This is the fastest wheel in a pipette's volume counter. It shows 0, 2, 4, 6, 8 twice round, and at each of the two passes to 0 must step the units wheel through a pinion. It runs at up to 180 rpm on a 5 mm shaft.

Heights are from the ring on the units wheel, 6.2 mm across, on which it rides. Both gears below turn on a 1.2 mm axle, 8.4 mm from the shaft.

- Carry pinion: 8 teeth, module 0.6, shift +0.3. All teeth reach 0.75 mm, every second one 1.75 mm. Two neighbouring long teeth must be held between carries.
- Lay gear, which drives this wheel 5:4: 25 teeth, module 0.375, shift −0.45, from 4.65 to 6.45 mm. It rests on this wheel's drum.
- Drive gear overhead: underside at 6.9 mm.

Loads are only the counter's own drag. It is steamed at 121 °C. 60,000 a year.

Three functions are stacked in one moulding: carrying below, reading in the middle, drive on top. PEI keeps its shape in steam, and injection moulding forms all the teeth at once.

At the bottom, two pairs of teeth stand opposite each other, one for each carry. A 12.78 mm disc between 0.95 and 1.85 mm holds the pinion's long teeth the rest of the time. It passes 0.2 mm above the short ones, and a notch within each pair lets a long tooth through.

The drum is 15 mm across, 0.3 mm clear of the axle, and 2.8 mm high. Ten ticks mark its steps. Ticks alone can't be read as a volume, so 0, 2, 4, 6, 8 are pad-printed after moulding, twice round and about 2 mm high, in a white two-part ink that is baked on to stand the steam. Each goes close beside its own tick, always on the same side, because the wheel stops with a tick in the middle of the window; midway between ticks, two digits would show equally. Seen from above, they run 0, 8, 6, 4, 2 counter-clockwise, and each pair of carry teeth lies between a 0 and the next 8, so the printing jig holds the wheel by those teeth. Its top, at 4.65 mm, carries the lay gear.

Above it are 20 teeth of module 0.375, which give the 5:4 ratio. Their shift of +0.45 answers the lay gear's −0.45. The standard centre distance would be 8.44 mm, slightly more than the 8.4 mm available, so each tooth is thinned by 0.03 mm to keep backlash. The wheel ends at 6.75 mm, which leaves 0.15 mm of end play.

The part in FreeCAD (millimetres):

```python
"""Tenths wheel. It reads 0, 2, 4, 6, 8 twice round, and so carries twice."""

from math import acos, cos, pi, radians, sin, tan

import FreeCAD as App
import Part
from FreeCAD import Vector

DRAFT = 0.6
PLAY = 0.1
SHELF_Z = 152
DRUM_D, DRUM_RISE, DRUM_H, WHEEL_H = 15, 1.85, 2.8, 5.6
AXLE_PLAY = 0.08
CARRY_M = 0.6
WHEEL_TEETH = 20
CARRY_SHIFT = 0.3
CARRY_H = 0.95
CARRY_TIP, CARRY_THINNING = 0.95, 0.22  # in modules, for the carry teeth
DISC_R = CARRY_M * (WHEEL_TEETH / 2 + CARRY_TIP - CARRY_SHIFT)
DRIVE_M = 0.375
TENTHS_TEETH = 20
DRIVE_SHIFT = 0.45
THINNING, LAND, END_PLAY = 0.08, 0.1, 0.15  # modules off each tooth; thrust ring under each wheel; over the stack
ARBOR_D = 5
WHEEL_Z = [SHELF_Z + LAND + k * WHEEL_H for k in range(3)]  # hundreds, tens, units
TENTHS_Z = WHEEL_Z[-1] + WHEEL_H
DRIVE_Z = 175.8


def turned(shape, angle):
    return shape.rotated(Vector(0, 0, 0), Vector(0, 0, 1), angle)


def post(d, z0, z1, draft=DRAFT):
    """A round of diameter d at z0 that narrows toward z1."""
    height = z1 - z0
    if draft:
        return Part.makeCone(d / 2, d / 2 - height * tan(radians(draft)), height, Vector(0, 0, z0))
    return Part.makeCylinder(d / 2, height, Vector(0, 0, z0))


def polar(r, angle):
    return r * cos(radians(angle)), r * sin(radians(angle))


def gear(module, count, first, z0, z1, shift=0, addendum=1, thinning=THINNING, teeth=None):
    """Involute teeth of 20 degrees, thinned for backlash; `teeth` picks some, counted from the angle `first`."""
    pressure, pitch = radians(20), module * count / 2
    base, tip, root = pitch * cos(pressure), pitch + (addendum + shift) * module, pitch - (1.25 - shift) * module

    def flank(r, side):
        lean = acos(min(1, base / r))
        half = (pi / 2 + 2 * shift * tan(pressure) - thinning) / count + tan(pressure) - pressure - tan(lean) + lean
        return Vector(r * cos(half), side * r * sin(half), z0)

    low = max(base, root - PLAY)
    left, right = [[flank(r, side) for r in (low, (low + tip) / 2, tip)] for side in (1, -1)]
    foot = [Vector(root - 0.3, p.y, z0) for p in (left[0], right[0])]
    outline = Part.Wire([
        Part.Arc(*left).toShape(),
        Part.makeLine(left[2], right[2]),
        Part.Arc(right[2], right[1], right[0]).toShape(),
        Part.makeLine(right[0], foot[1]),
        Part.makeLine(foot[1], foot[0]),
        Part.makeLine(foot[0], left[0]),
    ])
    tooth = Part.Face(outline).extrude(Vector(0, 0, z1 - z0))
    core = Part.makeCylinder(root, z1 - z0, Vector(0, 0, z0))
    body = core.multiFuse([turned(tooth, 360 * k / count) for k in teeth or range(count)])
    return turned(body.removeSplitter(), first)


def wheel(carries):
    """A drum over the pairs of teeth and the notched disc that step and lock the next pinion. At 0 a carry is about to begin."""
    pitch = 360 / WHEEL_TEETH
    disc = post(2 * DISC_R, CARRY_H, DRUM_RISE, draft=0)
    # the notches start inside the root of the carry teeth
    corners = [(4, -pitch / 2), (7, -pitch / 2), (7, pitch / 2), (4, pitch / 2), (4, -pitch / 2)]
    outline = Part.makePolygon([Vector(*polar(r, angle), CARRY_H) for r, angle in corners])
    wedge = Part.Face(outline).extrude(Vector(0, 0, DRUM_RISE - CARRY_H))
    disc = disc.cut([turned(wedge, 360 * k / carries) for k in range(carries)])
    disc = turned(disc, 90 + pitch)
    pairs = [k + side for k in range(0, WHEEL_TEETH, WHEEL_TEETH // carries) for side in (0, 1)]
    carry = gear(CARRY_M, WHEEL_TEETH, 90 + pitch / 2, 0, DRUM_RISE, shift=-CARRY_SHIFT, addendum=CARRY_TIP, thinning=CARRY_THINNING, teeth=pairs)
    drum = turned(post(DRUM_D, DRUM_RISE, DRUM_RISE + DRUM_H), -90)  # its seam falls in a tick
    tick = Part.makeCone(0.3, 0.35, DRUM_H, Vector(DRUM_D / 2, 0, DRUM_RISE))
    drum = drum.cut([turned(tick, -90 + 36 * k) for k in range(10)])  # a tick for each printed digit: 0, 8, 6, 4, 2 from -90, twice round
    return disc.fuse(carry).removeSplitter().fuse(drum).removeSplitter()


top = DRIVE_Z - TENTHS_Z - END_PLAY
tenths = wheel(2)
tenths = tenths.fuse(gear(DRIVE_M, TENTHS_TEETH, 90, DRUM_RISE + DRUM_H, top, shift=DRIVE_SHIFT))
tenths = tenths.cut(post(ARBOR_D + AXLE_PLAY, 0, top, -DRAFT))

result = tenths.removeSplitter()
Part.show(result)
```
